The electronics of a spray drone sit on a deck at its front. This part encloses them against rain and spray and gives the aircraft its face.

Datum: x aft and y sideways from midway between the rotors, z up from the ground; mm.
- Deck: flat underside at z 246, front edge at x −424.
- Tallest content: a box, x −321 to −233, 138 wide, top at z 342.
- Fixing: M4 nuts on two side brackets, screws at (−214, ±144, 316). Two M4 screws at (−356.5, ±12) come up through a camera bracket into the deck.
- A camera lead with a 10.5 mm grommet hangs through the deck at (−402, 0) and stays connected while the cover goes on.
- Front arms, 40 mm tubes at z 272, leave sideways behind x −320, between the deck and an upper frame plate with its top at z 298.
- The tank's front stands at x −224 over about the middle 170 mm; beside that its corners slope back to about (−171, ±155).
- Rotor tips sweep 450 round (−545, ±545) at z 367.
- Sun, fertiliser; 500 a year.

The cover needs colour that lasts in sun and a closed, curved shell, so it is moulded in ASA with a 2.5 mm wall.

It slides on from the front, and the shape follows from that. The rear is open, with a rim 4 mm ahead of the tank's front; at the sides it follows the tank's corners back to x −184, 2.5 mm off them at the closest. A notch along both sides clears frame and arms. A 12.5 mm slot in the floor, open to the rear, passes the camera lead and its grommet. The mould opens along the same direction, tilted a little so that the flat floor gets draft. The tilt gives none to the slot's long sides, which if parallel would drag on the steel over 65 mm. So they open by 1° each toward the rear, from 12.5 to 14.8 mm, and leave 2.7 mm of floor beside the holes for the camera bracket's screws.

The floor lies against the deck's underside, where the camera bracket's two screws clamp it. Two more screws hold the flanks. The four holes are drilled afterwards.

A raised spine runs over the electronics box, with a recessed scoop on each side. The lower cheeks pull in toward the front and stay about 5 mm clear of the rotor tips' circle in plan, and also well below it. Edges are rounded 6 mm.

CAD program (CadQuery, mm):

```python
"""Nose cover."""

import math
import cadquery as cq

SIDES = (1, -1)  # right, left
CLEAR = {3: 3.4, 4: 4.5, 5: 5.5, 6: 6.6}  # clearance holes, ISO 273
ARM_Z = 272
PLATE_T, FRAME_GAP = 3, 46
GAP_Z = ARM_Z - FRAME_GAP / 2
LOWER_Z = GAP_Z - PLATE_T
WALL_Y = 110
NOSE_WALL = 2.5
NOSE_EDGE = 6
NOSE_UNDERSIDE = LOWER_Z - NOSE_WALL
NOSE_FLOOR = ((0, 0, NOSE_UNDERSIDE), (0, 0, -1))
NOSE_FLANK = ((-335, 134, 300), (-0.085, 1, 0))
NOSE_BACK = ((-150, 0, 0), (1, 0, 0))
NOSE_CHEEKS = [NOSE_FLOOR, NOSE_BACK, ((-440, 0, 330), (-1, 0, -0.1)), ((-401, 112, 328), (-50, 34, -6)), ((-401, 113, 328), (-0.32, 1, -0.03)), NOSE_FLANK,
               ((-401, 113, 328), (-0.3, 0.3, 1)), ((-183, 147, 370), (-0.16, 0.42, 1))]
NOSE_SPINE = [NOSE_FLOOR, NOSE_BACK, ((-465, 0, 341), (-1, 0, -0.22)), ((-463, 56, 341), (-0.1, 1, 0.14)), ((-440, 54, 244), (-0.1, 1, -0.8)), ((-227, 74, 400), (-0.03, 1, 0.2))]
NOSE_CROWN = ((-57, -462), 900, 260)  # centre, radius along, radius across
NOSE_SCOOP = [((-386, 0, 0), (1, 0, 0)), ((-386, 73, 0), (0.07, -1, 0)), ((-386, 97, 0), (0.07, 1, 0)), ((-386, 0, 262), (0.06, 0, -1)), ((-386, 85, 318), (0.06, 0.2, 1)), ((-480, 0, 0), (-1, 0, 0))]
NOSE_RIM = [(-228, 76), (-225, 91), (-184, 141), (-184, 200)]
NOSE_NOTCH = [(-340, 200), (-334, 284), (-318, 301), (-250, 307.5), (-140, 314), (-140, 200)]
NOSE_SCREW_X = -211
NOSE_SCREW_Z = 316
NOSE_SLOT, SLOT_DRAFT = 12.5, 1  # in its floor, so that it slides over the camera's lead: width at the front, and the angle by which each side opens toward the rear
CAMERA_BOLTS, CAMERA_LEAD = [(-356.5, side * 12) for side in SIDES], (-402, 9)


def facing(at, way):
    """A workplane whose z axis points along way."""
    return cq.Workplane(cq.Plane(origin=at, normal=way))


def faceted(facets, radius, inset=0, both=True, crown=None):
    """A convex body bounded by facets, all its edges rounded to radius; inset gives the same body one wall further in."""
    block = cq.Workplane("XY").box(1400, 1400, 1400)
    for (x, y, z), (i, j, k) in facets:
        for side in SIDES if both and j else (1,):
            normal = cq.Vector(i, side * j, k).normalized()
            at = cq.Vector(x, side * y, z) - normal * radius
            block = block.cut(facing(at, normal).rect(4000, 4000).extrude(2000))
    if crown:
        (x, z), along, across = crown
        torus = cq.Solid.makeTorus(along - across, across - radius, cq.Vector(x, 0, z), cq.Vector(0, -1, 0))
        block = block.intersect(cq.Workplane(obj=torus))
    # the shell is hollow: its outer skin alone bounds the rounded body
    skins = block.solids().val().shell([], radius - inset, kind="arc").Shells()
    return cq.Workplane(obj=cq.Solid.makeSolid(max(skins, key=lambda skin: skin.Area())))


def nose_body(inset=0):
    """The nose as a solid that runs on past its rim: its outside, or with inset the room in it."""
    cheeks, spine = faceted(NOSE_CHEEKS, NOSE_EDGE, inset), faceted(NOSE_SPINE, NOSE_EDGE, inset, crown=NOSE_CROWN)
    scoop = faceted(NOSE_SCOOP, NOSE_EDGE, -inset, both=False)
    return cheeks.cut(scoop).cut(scoop.mirror("XZ")).union(spine)


def nose_cuts():
    """What lies behind the rim, the notch for the frame and the front arms, and the slot for the camera's lead."""
    behind = (
        cq.Workplane("XY", origin=(0, 0, 180))
        .polyline([(x, -y) for x, y in NOSE_RIM] + [(-100, -NOSE_RIM[-1][1]), (-100, NOSE_RIM[-1][1])] + NOSE_RIM[::-1])
        .close()
        .extrude(300)
    )
    notch = cq.Workplane("XZ").polyline(NOSE_NOTCH).close().extrude(NOSE_RIM[-1][1], both=True)
    front, rear, half = CAMERA_LEAD[0], NOSE_NOTCH[1][0], NOSE_SLOT / 2  # the rear lies in the notch, just behind the floor's edge
    wide = half + (rear - front) * math.tan(math.radians(SLOT_DRAFT))
    slot = (
        cq.Workplane("XY", origin=(0, 0, NOSE_UNDERSIDE))
        .moveTo(front, -half)
        .lineTo(rear, -wide)
        .lineTo(rear, wide)
        .lineTo(front, half)
        .threePointArc((front - half, 0), (front, -half))
        .close()
        .extrude(2 * NOSE_WALL)
    )
    return behind.union(notch).union(slot)


def nose_shell():
    return nose_body().cut(nose_body(NOSE_WALL)).cut(nose_cuts())


result = nose_shell()

# screws through the flanks
for side in SIDES:
    (x, y, z), (i, j, k) = NOSE_FLANK
    way = cq.Vector(i, side * j, k).normalized()
    stay = cq.Vector(NOSE_SCREW_X, side * WALL_Y, NOSE_SCREW_Z)
    reach = (cq.Vector(x, side * y, z) - stay).dot(way)
    result = result.cut(facing(stay + way * reach, way * -1).circle(CLEAR[4] / 2).extrude(NOSE_WALL + 1))

# camera bolts through the floor
result = result.cut(
    cq.Workplane("XY", origin=(0, 0, NOSE_UNDERSIDE))
    .pushPoints(CAMERA_BOLTS)
    .circle(CLEAR[4] / 2)
    .extrude(NOSE_WALL + 1)
)
```
